Close the front end of a treatment head's cover with a panel that also carries a beam-on lamp. The head swings about an axis inside a fixed round opening of 615 mm radius. Measured from that axis, the cover's edge runs from 315 mm out and 272 to each side, through 362 and 307, to 497 and 343; there the cover ends, and outward of it the panel is to stay 343 to each side. It has M6 threads at 410 and 490 mm out, 280 and 302 to each side. The lamp's foot measures 50 mm outward and 170 sideways. It is centred 345 out and 195 to one side, with one M6 thread 60 mm nearer the middle line and one 60 mm farther from it, and its lead at the centre. Styling wants a seam line across the panel, 26 mm behind the front edge. Staff lean on it and wipe it down. 12 a year.

A flat sheet does all of this. I choose 5052 aluminium, 6 mm thick: at 2.7 kg it is light on a head that has to be swung, and thick enough to take a groove. A sheet of 3 mm would take the groove too, but is too thin to lean on: taken as a beam 293 mm wide between the outer screws, which lie 604 mm apart, it bends 20 mm under 200 N at the middle. At 6 mm it is eight times as stiff and bends 2.5 mm. I ask the head's designer for M6 screws 16 mm long, for the panel and the lamp alike, where the thinner sheet would take 12: 10 mm of them then reach into the threads.

The outline follows the cover's edge, with its front corners rounded to 12 mm. The outer edge is an arc of 608 mm radius, which leaves 7 mm to the fixed opening as the head swings.

The laser cuts the outline and seven holes of 6.6 mm: four for the fixing screws and three in line for the lamp. The outer two of those take its screws from behind, and the middle one its lead.

The seam line is a groove 2.5 mm wide and 1 mm deep, milled across on both sides of the lamp, 341 mm from the axis. It can't peel off as a strip of tape would, and 5 mm of sheet remain under it. It is left out under the lamp, from 108 to 282 mm off the middle line: there it would cut 0.55 mm into all three of the lamp's holes, and wiping fluid could follow it to the lead's hole and into the head. It ends 2 mm short of the lamp's foot on each side, as the lamp can shift 0.3 mm in its holes. The lamp is bedded on a ring of silicone round the three holes. Powder coating gives a surface that can be wiped.

CAD program (FreeCAD, mm):

```python
"""Head panel."""

import math

import FreeCAD as App
import Part
from FreeCAD import Vector

CAP_T = 6  # stiff enough to lean on


def both(spots):
    """The spots and their mirror images in the first axis."""
    return [(x, side * y) for side in (1, -1) for x, y in spots]


HEAD_FACE = 315
PANEL_R = 608
HEAD_OUTLINE = [(HEAD_FACE, 272), (362, 307), (497, 343)]
PANEL_BLOCK_U, PANEL_SCREW_IN = (400, 480), 38
SEAM_U, SEAM_W, SEAM_DEEP = 341, 2.5, 1  # the seam of the head's nose is a groove in the panel
SEAM_SHORT = 2  # it ends this far from the lamp's foot, and leads no fluid under it
BEAM_LAMP, BEAM_LAMP_L = (345, 195), 170  # bedded on a ring of silicone round its three holes
BEAM_LAMP_HOLES = [(BEAM_LAMP[0], BEAM_LAMP[1] + v) for v in (-60, 0, 60)]
CLEAR = {3: 3.4, 4: 4.5, 5: 5.5, 6: 6.6, 8: 9, 10: 11, 12: 13.5, 16: 17.5, 20: 22}


def slot(a, b, wide):
    """A straight slot with round ends, as a face."""
    a, b = Vector(*a), Vector(*b)
    along = (b - a).normalize() * (wide / 2)
    side = Vector(-along.y, along.x, 0)
    return Part.Face(Part.Wire([
        Part.LineSegment(a - side, b - side).toShape(),
        Part.Arc(b - side, b + along, b + side).toShape(),
        Part.LineSegment(b + side, a + side).toShape(),
        Part.Arc(a + side, a - along, a - side).toShape(),
    ]))


def rail_seat(panel, outline, z, deep):
    """A shallow seat, milled into the face at z."""
    return panel.cut(outline.translated(Vector(0, 0, z - deep)).extrude(Vector(0, 0, deep)))


def windows(panel, spots, d):
    return panel.cut([Part.makeCylinder(d / 2, CAP_T + 2, Vector(x, y, -1)) for x, y in spots])


def mirrored(half):
    """An outline that is symmetric about the first axis, from its upper half."""
    return [*half, *[(x, -y) for x, y in reversed(half) if y]]


def wrap_side(u, inset):
    """Place, inset from the outside of the head wrap's flank."""
    (u0, v0), (u1, v1) = HEAD_OUTLINE[1:]
    out = Vector(v0 - v1, u1 - u0, 0).normalize()
    return Vector(u, v0 + (u - u0) * (v1 - v0) / (u1 - u0), 0) - out * inset


PANEL_SCREWS = both([tuple(wrap_side(u, PANEL_SCREW_IN))[:2] for u in PANEL_BLOCK_U])


def head_panel(holes, d):
    edge_v = HEAD_OUTLINE[-1][1]
    rim = (math.sqrt(PANEL_R**2 - edge_v**2), edge_v)
    points = [Vector(x, y, 0) for x, y in mirrored([rim, *reversed(HEAD_OUTLINE)])]
    arc = Part.Arc(points[-1], Vector(PANEL_R, 0, 0), points[0]).toShape()
    outline = Part.Wire([*Part.makePolygon(points).Edges, arc])
    panel = Part.Face(outline).extrude(Vector(0, 0, CAP_T))
    corners = [
        e for e in panel.Edges
        if e.BoundBox.ZLength > CAP_T / 2 and e.CenterOfMass.x < HEAD_OUTLINE[-1][0] - 1
    ]
    panel = panel.makeFillet(12, corners)
    panel = windows(panel, PANEL_SCREWS, CLEAR[6])
    return windows(panel, holes, d)


def make_head_panel():
    panel = head_panel(BEAM_LAMP_HOLES, CLEAR[6])
    for ends in SEAM_RUNS:
        panel = rail_seat(panel, slot(*ends, SEAM_W), CAP_T, SEAM_DEEP)
    return panel


SEAM_GAP = BEAM_LAMP_L / 2 + SEAM_SHORT + SEAM_W / 2  # from the lamp's middle to the centre of the groove's round end
SEAM_RUNS = [
    ((SEAM_U, HEAD_OUTLINE[1][1]), (SEAM_U, BEAM_LAMP[1] + SEAM_GAP)),
    ((SEAM_U, BEAM_LAMP[1] - SEAM_GAP), (SEAM_U, -HEAD_OUTLINE[1][1])),
]

result = make_head_panel()
Part.show(result)
```
